We need the table of an A4 pen plotter: it carries the paper and ties two side rails together. Datum: top face, x from the middle, y from the front.
- Rails: inner faces at x = ±170, from y = 2 to 302, with slots for M4 nuts 10 below the top. A 2 mm cap on each end finishes flush with the table.
- Paper holders are magnets; a 1 mm mat lies between.
- Controller: hangs 25 below on four M3 standoffs, which clinch into 4.2 holes, 68 x 42 apart around (-94, 274). Its heat must escape upward.
- Cable bush: at the rear, x = -158, 17 below the top; hole 14 with flats 12.6 apart. Elsewhere the rear stays open from 10 below the top, for sockets.
- Paper clip: 3 mm rivets at x = -151, y = 65 and 155.
- Axis arrows start at (-138, 224).

The pen presses with 2 N, anywhere. Dry indoor use; 2,000 a year.

Magnets need steel, so the bed is DC01 sheet, laser-cut, folded and powder coated. At 1.5 mm, a plain strip 340 long and 304 wide sags 2 x 340³ / (48 x 210,000 x 85.5) = 0.09 mm under the pen, and the folds stiffen it further.

The tray is 340 wide, to fill the gap between the rails. Its sides fold down 17 mm and carry three 4.5 mm holes each, 10 below the top, for M4 screws into the slots. Front and rear fold down only 10, which leaves the sockets open. A tab 18 wide runs on down from the rear fold to 28 below the top and holds the cable bush.

All four folds stop 3 mm short of the corners, so they bend without meeting and need no welding. Fifteen slots, 2 x 20, let the controller's heat out. The arrows are cut through in the same laser pass, so they need no printing.

The part in CadQuery (millimetres):

```python
"""Bed."""

import math

import cadquery as cq

PROFILE = 20
M4_CLEAR = 4.5
FOOT_H = 20
RAIL_L = 300
RAIL_X = 180
RAIL_Z = FOOT_H + PROFILE / 2
CAP_T = 2
DEPTH = RAIL_L + 2 * CAP_T
BED_W = 2 * RAIL_X - PROFILE
BED_Z = FOOT_H + PROFILE
BED_T = BED_R = 1.5
BED_FOLD = 10
BED_SIDE = 17
BED_SCREW_YS = (30, 152, 274)
VENT_X, VENT_Y, VENT_W, VENT_L, VENT_PITCH, VENT_COUNT = -94, 286, 2, 20, 3.75, 15
STANDOFF_Y, STANDOFF_PITCH, STANDOFF_D = 274, (68, 42), 4.2
LOOM_X, LOOM_Z, LOOM_TAB_W, LOOM_TAB_H = -158, 23, 18, 28  # the cables leave through a bush in a tab of the rear fold; LOOM_Z counts from the desk, 40 below the top
BUSH_HOLE = 14
BUSH_FLATS = 12.6
ARROW_X, ARROW_Y, ARROW_L, ARROW_W, ARROW_HEAD = -138, 224, 15, 1.6, 5
CLIP_X = -153
CLIP_Y = 110
CLIP_RIVET_X, CLIP_RIVET_PITCH, CLIP_RIVET_HOLE = 2, 90, 3.1
STANDOFFS = [(VENT_X + i * STANDOFF_PITCH[0] / 2, STANDOFF_Y + j * STANDOFF_PITCH[1] / 2) for i in (-1, 1) for j in (-1, 1)]


def fold(start, out, toward, width, length, t, r):
    """A right-angled flange. Its bend begins at start, on the sheet's outer face, runs on along out and turns toward the inside; length is measured outside."""
    plane = cq.Plane(origin=start, xDir=out, normal=cq.Vector(out).cross(cq.Vector(toward)))
    edge, s = r + t, math.sqrt(0.5)
    return (
        cq.Workplane(plane)
        .moveTo(0, 0)
        .threePointArc((edge * s, edge - edge * s), (edge, edge))
        .lineTo(edge, length)
        .lineTo(r, length)
        .lineTo(r, edge)
        .threePointArc((r * s, edge - r * s), (0, t))
        .close()
        .extrude(width / 2, both=True)
    )


def cut_top(sheet):
    """All that is cut through the bed's top."""
    vents = [(VENT_X + (i - (VENT_COUNT - 1) / 2) * VENT_PITCH, VENT_Y) for i in range(VENT_COUNT)]
    rivets = [(CLIP_X + CLIP_RIVET_X, CLIP_Y + i * CLIP_RIVET_PITCH / 2) for i in (-1, 1)]
    # the arrows of the two axes
    w, neck, h = ARROW_W / 2, ARROW_L - ARROW_HEAD, ARROW_HEAD / 2
    arm = [(neck, -w), (neck, -h), (ARROW_L, 0), (neck, h), (neck, w)]
    arrows = [(-w, -w), *arm, (w, w), *[(y, x) for x, y in reversed(arm)]]
    return (
        sheet
        .pushPoints(vents).slot2D(VENT_L, VENT_W, 90).cutBlind(-BED_T)
        .pushPoints(STANDOFFS).circle(STANDOFF_D / 2).cutBlind(-BED_T)
        .pushPoints(rivets).circle(CLIP_RIVET_HOLE / 2).cutBlind(-BED_T)
        .polyline([(ARROW_X + x, ARROW_Y + y) for x, y in arrows]).close().cutBlind(-BED_T)
    )


def bush_hole():
    plane = cq.Workplane("XZ", origin=(LOOM_X, DEPTH, LOOM_Z - BED_Z))
    flats = plane.rect(BUSH_FLATS, 2 * BUSH_HOLE).extrude(BED_T)
    return (
        cq.Workplane("XZ", origin=(LOOM_X, DEPTH, LOOM_Z - BED_Z))
        .circle(BUSH_HOLE / 2)
        .extrude(BED_T)
        .intersect(flats)
    )


edge = BED_T + BED_R
bed = cut_top(
    cq.Workplane("XY")
    .moveTo(0, DEPTH / 2)
    .rect(BED_W - 2 * edge, DEPTH - 2 * edge)
    .extrude(-BED_T)
)
for side in (-1, 1):
    bed = bed.union(fold((0, DEPTH / 2 + side * (DEPTH / 2 - edge), 0), (0, side, 0), (0, 0, -1), BED_W - 2 * edge, BED_FOLD, BED_T, BED_R))
    bed = bed.union(fold((side * (BED_W / 2 - edge), DEPTH / 2, 0), (side, 0, 0), (0, 0, -1), DEPTH - 2 * edge, BED_SIDE, BED_T, BED_R))

loom_tab = (
    cq.Workplane("XZ", origin=(0, DEPTH, 0))
    .moveTo(LOOM_X, -(BED_FOLD + LOOM_TAB_H) / 2)
    .rect(LOOM_TAB_W, LOOM_TAB_H - BED_FOLD)
    .extrude(BED_T)
)
bed = bed.union(loom_tab).cut(bush_hole())

screw_holes = (
    cq.Workplane("YZ")
    .pushPoints([(y, RAIL_Z - BED_Z) for y in BED_SCREW_YS])
    .circle(M4_CLEAR / 2)
    .extrude(BED_W, both=True)
)
bed = bed.cut(screw_holes)

result = bed
```
